Needed: 500 cylinder barrels a year for a pneumatic panel gripper. Datum: centre of the lower end face, z up.

- A 63 mm piston with an O-ring and an acetal guide band slides inside at 160 mm/s. It is 16 mm thick, travels 28 mm and stops 2 mm short of each end face.
- Caps at both ends centre on 62.92 mm spigots, 1.5 mm high, and seal on O-rings lying between 65 and 69.2 mm diameter.
- Air crosses from the lower to the upper cap at (-34, 20.5), through 4 mm openings with 7.6 mm seal seats.
- A 4 mm pin at (36.5, -12) stands 6 mm into the lower end and another 7.5 mm into the upper end. They only stop rotation.
- Four M6 screws pass at x ±32, y ±29.
- M10 screw heads, 16 mm across, stand beside it at x ±32, y ±47.5.
- Pressure: up to 6 bar.

Piston, stroke and end gaps add up to 16 + 28 + 4 = 48 mm, which is the length. The M10 heads begin at y 39.5, so the section stops at 38: 82.5 x 76 mm with 8 mm corners.

It is a sawn length of 6061-T6 extrusion, since the section is constant. The outer wall is 6.5 mm at its thinnest, and 6 bar stresses it with only 0.6 × 31.5 / 6.5 = 3 MPa. Room for screws and seals sizes the section, not pressure.

The sliding seal needs a hard, smooth bore. It is honed to 63.025 mm, hard anodised, which closes it to 63, and polished. A 0.6 mm lead-in at each end lets the piston seal enter uncut.

Closing air runs through a 4 mm hole in the wall, 6.2 mm from the bore. The pin holes are 4.1 mm, loose enough to leave centring to the spigots. Two shallow grooves run down each wide face.

The model, in CadQuery:

```python
"""Barrel."""

from math import radians, tan
import cadquery as cq

WIDTH, DEPTH, CORNER_R = 82.5, 76, 8
BARREL_L = 48
GROOVE_X, GROOVE_R, GROOVE_DEEP = 25.5, 1, 0.5
EDGE = 0.3  # broken outer edges
POINT_ANGLE = 140  # drill points
TIE_PITCH = (64, 58)
TIE_CLEAR = 6.6
DOWEL_L = 12
DOWEL_DRILL = 3.8
DOWEL_SEAT, HEAD_DOWEL_SEAT, DOWEL_SPARE, REAM_ROOM = 6, 4.5, 0.5, 1
CLOCK_DOWEL, CLOCK_SLIP = (36.5, -12), 4.1
BORE = 63
BORE_LEAD = 0.6
BARREL_BORE = BORE + 0.025  # hard anodising closes it to 63 H8
AIR_X = -34
AIR_Y = 20.5
AIR_D = 4


def dowel_hole(d, depth):
    """A reamed hole down from the origin, with a lead-in, the drilled hole below it and the drill's point."""
    r, drill_r = d / 2, DOWEL_DRILL / 2
    drilled = depth + REAM_ROOM
    return (
        cq.Workplane("XZ")
        .polyline([
            (0, 0),
            (r + EDGE, 0),
            (r, -EDGE),
            (r, -depth),
            (drill_r, -depth),
            (drill_r, -drilled),
            (0, -drilled - drill_r / tan(radians(POINT_ANGLE / 2))),
        ])
        .close()
        .revolve(360, (0, 0), (0, 1))
    )


def groove_places():
    return [(sx * GROOVE_X, sy * (DEPTH / 2 + GROOVE_R - GROOVE_DEEP)) for sx in (-1, 1) for sy in (-1, 1)]


# the stack's section with broken edges
barrel = (
    cq.Workplane("XY")
    .box(WIDTH, DEPTH, BARREL_L, centered=(True, True, False))
    .edges("|Z").fillet(CORNER_R)
    .faces("|Z").edges().chamfer(EDGE)
)

# bore with a lead-in at both ends
barrel = (
    barrel.faces(">Z").workplane(origin=(0, 0, BARREL_L))
    .hole(BARREL_BORE)
    .faces("|Z").edges(cq.selectors.RadiusNthSelector(-1)).chamfer(BORE_LEAD)
)

# four grooves, the stack screws' holes and the wall passage to the rod side
barrel = (
    barrel.faces(">Z").workplane(origin=(0, 0, BARREL_L))
    .pushPoints(groove_places()).circle(GROOVE_R).cutThruAll()
    .faces(">Z").workplane(origin=(0, 0, BARREL_L))
    .rarray(*TIE_PITCH, 2, 2).hole(TIE_CLEAR)
    .faces(">Z").workplane(origin=(0, 0, BARREL_L))
    .pushPoints([(AIR_X, AIR_Y)]).hole(AIR_D)
)

# clocking dowels at both ends
top_dowel = dowel_hole(CLOCK_SLIP, DOWEL_L - HEAD_DOWEL_SEAT + DOWEL_SPARE).translate((*CLOCK_DOWEL, BARREL_L))
bottom_dowel = (
    dowel_hole(CLOCK_SLIP, DOWEL_L - DOWEL_SEAT + DOWEL_SPARE)
    .rotate((0, 0, 0), (1, 0, 0), 180)
    .translate((*CLOCK_DOWEL, 0))
)

result = barrel.cut(top_dowel).cut(bottom_dowel)
```
